Design the rod for the hydraulic damper in our artificial knee. It passes right through the cylinder, so the oil volume doesn't change with stroke.

Heights are from the damper's lower pivot, with the knee straight. O-rings for a 10 mm rod sit at 70 and 130 mm, each about 2 mm wide in a groove of 2.6 mm, and the rod must stay in both. From straight it moves down 39.5 mm. The piston is held by a 4 mm cross pin at 122.4 mm. At the top, an eye screws in with an M6 x 1 stud, 9 mm long, and its shoulder lands at 187.6 mm. Below, a spring pushes on the rod's end; it needs at least 17 mm above its floor, which is at 7 mm.

Load is 4.5 kN, mostly pushing down, at every step. Both ends go through a seal during assembly. Quantity: 150 a year.

Seals need a hard, smooth surface, and a stock 10 mm hardened and ground shaft already has one. So the rod is cut to length with an abrasive wheel, as its skin is too hard for a saw, and only its ends and holes are worked.

It runs from 66.5 to 187.6 mm, 121 mm long. The lower end stays below the bottom seal with the knee straight. Fully bent it is at 27 mm, which leaves the spring 20 mm.

Each end has a 20° lead-in, 1.3 mm long, ground on, so that it doesn't cut the O-ring. At the bottom the full diameter starts at 67.8 mm. The seal's groove reaches down to 68.7 mm, and the oil presses the ring onto that lower wall, so the full diameter runs 0.9 mm past it. A rod 1 mm shorter at this end would miss the wall by 0.1 mm.

The cross hole for the piston's pin leaves 39.6 mm² of section: 4,524 / 39.6 = 114 MPa. The top is tapped M6, 11 mm deep, 2 mm more than the stud. Downward load passes from the eye's shoulder straight into the rod's end, not through the thread.

The model, in build123d:

```python
"""Knee rod."""

import math
from collections import namedtuple
from build123d import *

Arc = namedtuple("Arc", "a b radius")
Bore = namedtuple("Bore", "at along d depth kind pitch through", defaults=("drill", 0, False))
X = Vector(1, 0, 0)
Z = Vector(0, 0, 1)


def sin(angle):
    return math.sin(math.radians(angle))


def cos(angle):
    return math.cos(math.radians(angle))


def tan(angle):
    return math.tan(math.radians(angle))


def swung(point, angle, about=(0, 0)):
    """A point of an outline, turned about the origin and moved to another."""
    a, b, *radius = point
    return (about[0] + a * cos(angle) - b * sin(angle), about[1] + a * sin(angle) + b * cos(angle), *radius)


SEAL_LEAD = 20  # degrees, where the rod enters an O-ring (ISO 3601-2); the edges are rounded in grinding, not in this model
SHIN_LEAN = 4
ROD_PIN = (17.5, 16.5)
DAMPER_PIVOT = (7, -186)
PIN_IN_FRAME = swung(ROD_PIN, -SHIN_LEAN)
KNEE_DAMPER_L = math.dist(DAMPER_PIVOT, PIN_IN_FRAME)
KNEE_ROD_D = 10
KNEE_ROD_LOW, EYE_NECK, EYE_STUD = 66.5, 14, 9  # the full diameter starts below the bottom seal's groove
KNEE_ROD_TOP = KNEE_DAMPER_L - EYE_NECK
ROD_LEAD = 1.3  # each end passes a rod seal
ROD_TIP_R = KNEE_ROD_D / 2 - ROD_LEAD * tan(SEAL_LEAD)
KNEE_ROD_LEADS = [[(ROD_TIP_R, KNEE_ROD_LOW), (KNEE_ROD_D / 2, KNEE_ROD_LOW + ROD_LEAD)],
                  [(KNEE_ROD_D / 2, KNEE_ROD_TOP - ROD_LEAD), (ROD_TIP_R, KNEE_ROD_TOP)]]
KNEE_ROD = [(0, KNEE_ROD_LOW), *KNEE_ROD_LEADS[0], *KNEE_ROD_LEADS[1], (0, KNEE_ROD_TOP)]
KNEE_PISTON_LOW = 113.5
PISTON_PIN = 8.9
PISTON_PIN_D = 4
KNEE_ROD_HOLES = [Bore((KNEE_ROD_D / 2, 0, KNEE_PISTON_LOW + PISTON_PIN), -X, PISTON_PIN_D, KNEE_ROD_D, "ream", through=True),
                  Bore(Z * KNEE_ROD_TOP, -Z, 6, EYE_STUD + 2, "tap", 1)]


def segments(points):
    """An outline as pieces (start, end, middle), where middle is None on a straight one."""
    flat, ends = [Vector(p[0], p[1]) for p in points], []
    for k, (point, here) in enumerate(zip(points, flat)):
        before, after = flat[k - 1] - here, flat[(k + 1) % len(flat)] - here
        if isinstance(point, Arc):
            rise = abs(point.radius) - math.sqrt(max(point.radius**2 - before.length**2 / 4, 0))
            ends.append((here, here + before / 2 + Z.cross(before).normalized() * math.copysign(rise, point.radius)))
        elif len(point) > 2 and point[2]:
            u, v = before.normalized(), after.normalized()
            half = math.degrees(math.acos(u.dot(v))) / 2
            ends += [(here + u * point[2] / tan(half), None),
                     (here + v * point[2] / tan(half), here + (u + v).normalized() * point[2] * (1 / sin(half) - 1))]
        else:
            ends.append((here, None))
    return [(ends[k - 1][0], end, middle) for k, (end, middle) in enumerate(ends) if (end - ends[k - 1][0]).length > 1e-6]


def outline(points, plane=Plane.XY):
    return plane * Face(Wire([Edge.make_three_point_arc(a, m, b) if m is not None else Edge.make_line(a, b) for a, b, m in segments(points)]))


def drill(holes):
    """Cuts holes in the open part. A blind thread has its core hole 1.5 pitches deeper, a blind reamed hole its pilot."""
    cutters = []
    for h in holes:
        mouth = Plane(Vector(h.at), z_dir=h.along)
        if h.kind == "sink":
            cutters.append(Solid.make_cone(h.d / 2, 0, h.depth, mouth))
            continue
        if h.kind == "lead":
            cutters.append(Solid.make_cone(h.d / 2 + h.depth * tan(SEAL_LEAD), h.d / 2, h.depth, mouth))
            continue
        cutters.append(Solid.make_cylinder(h.d / 2, h.depth, mouth))
        if h.kind == "tap" and not h.through:
            cutters.append(Solid.make_cylinder((h.d - h.pitch) / 2, h.depth + 1.5 * h.pitch, mouth))
        if h.kind == "ream" and not h.through:
            cutters.append(Solid.make_cylinder(h.d / 2 - 0.1, h.depth + 0.5, mouth))
    for cutter in cutters:
        add(cutter, mode=Mode.SUBTRACT)


points = KNEE_ROD
holes = KNEE_ROD_HOLES

with BuildPart() as piece:
    revolve(outline(points, Plane.XZ), Axis.Z)
    drill(holes)

result = piece.part
```
